Where an M5 stud passes through an alternator's 3 mm aluminium rear wall, this part keeps stud, washer and nut off the metal, at up to 70 V. The wall's hole is 9 mm across, another insulator enters it from the far side by 1.3 mm, a 10 mm washer presses on this part with about 2 kN, and air slots in the wall begin 9 mm from the stud's axis. The wall reaches about 100 °C with vibration of 10 g, and the year's need is 80,000.

The joint must stay tight when hot, and a thermoplastic would creep under a nut. Glass-filled thermoset, BMC, doesn't soften, and is pressed to shape in a heated mould.

The part is a flange with a short spigot. The spigot is 8.6 mm across, which leaves 0.2 mm all round in the hole, and 1.3 mm long. With the insulator from the far side it fills 2.6 of the wall's 3 mm, so the two never touch and each flange seats on the wall.

The flange is 16 mm across and stays inside the 9 mm radius at which the air slots begin. It is 2.3 mm thick, so the way over its surface from the washer to the wall is 3 + 2.3 = 5.3 mm. The washer's 56 mm² spreads 2 kN to about 36 MPa.

The bore starts at 5.2 mm. Bore, spigot and rim each have 1 degree of draft to leave the mould.

The model, in OpenSCAD:

```openscad
// Terminal bush.

$fn = 96;

DRAFT = 1;
BUSH_D = 16;
BUSH_T = 2.3;
BUSH_SPIGOT_D = 8.6;
BUSH_SPIGOT_L = 1.3;
BUSH_ROUND = 0.4;

thread = 5;

bore = thread / 2 + 0.1;
spigot = BUSH_SPIGOT_D / 2;
rim = BUSH_D / 2;

// Centre of the rounding between the drafted rim and the top face
round_x = rim - (BUSH_T - BUSH_ROUND) * tan(DRAFT) - BUSH_ROUND / cos(DRAFT);
round_z = BUSH_T - BUSH_ROUND;
round_steps = 24;

rotate_extrude()
    polygon([
        [bore, -BUSH_SPIGOT_L],
        [spigot - BUSH_SPIGOT_L * tan(DRAFT), -BUSH_SPIGOT_L],
        [spigot, 0],
        [rim, 0],
        for (i = [0 : round_steps])
            let (a = DRAFT + (90 - DRAFT) * i / round_steps)
                [round_x + BUSH_ROUND * cos(a), round_z + BUSH_ROUND * sin(a)],
        [bore + (BUSH_T + BUSH_SPIGOT_L) * tan(DRAFT), BUSH_T]
    ]);
```
